At each corner of a shuttle, a photoelectric sensor looks along the lane for the end of the rail. I need the piece that holds it in the end cover. The sensor is a threaded barrel, M12 x 1, 42 mm long, with its lens at the front. The cover has a round-ended pocket, 52 x 38 mm and 6 mm deep, with a 12.5 mm hole through its centre. Behind the pocket's floor lie 13 mm of cover and a 4.8 mm steel beam, and then there is open room, where the plug goes on. Buffers nearby stand 30 mm out from the cover's face; stay well behind them. Pallet debris may brush the front, and the lens must not be scraped. 600 a year.

The sensor itself can be the fastener. It screws into an M12 x 1 thread in the holder, and a nut behind the beam pulls both home. Holder thread, cover, beam and nut add up to 13 + 13 + 4.8 + 6 = 36.8 mm, so 5 mm of the 42 mm barrel is left at the plug.

The block is 51.2 x 37.2 mm, which leaves 0.4 mm all round in the pocket for paint. Its long shape stops it turning while the nut is tightened. It is 14 mm thick and stands 8 mm proud, far behind the buffers. A round recess 26 mm wide and 1 mm deep sets the lens below the front face, where debris slides past. A 1.5 mm chamfer takes off the sharp edge.

It is milled from aluminium plate, which takes the fine thread well, and painted white.

The model, in CadQuery:

```python
"""Sensor holder."""

import cadquery as cq

HOLDER_W = 52
HOLDER_H = 38
HOLDER_T = 14
HOLDER_BEVEL = 1.5
HOLDER_FACE_D = 26

holder = (
    cq.Workplane("XY")
    .slot2D(HOLDER_W - 0.8, HOLDER_H - 0.8)
    .extrude(HOLDER_T)
    .faces(">Z")
    .edges()
    .chamfer(HOLDER_BEVEL)
    .faces(">Z")
    .workplane(origin=(0, 0, HOLDER_T))
    .cboreHole(12, HOLDER_FACE_D, 1)  # M12 x 1 for the sensor
)

result = holder
```
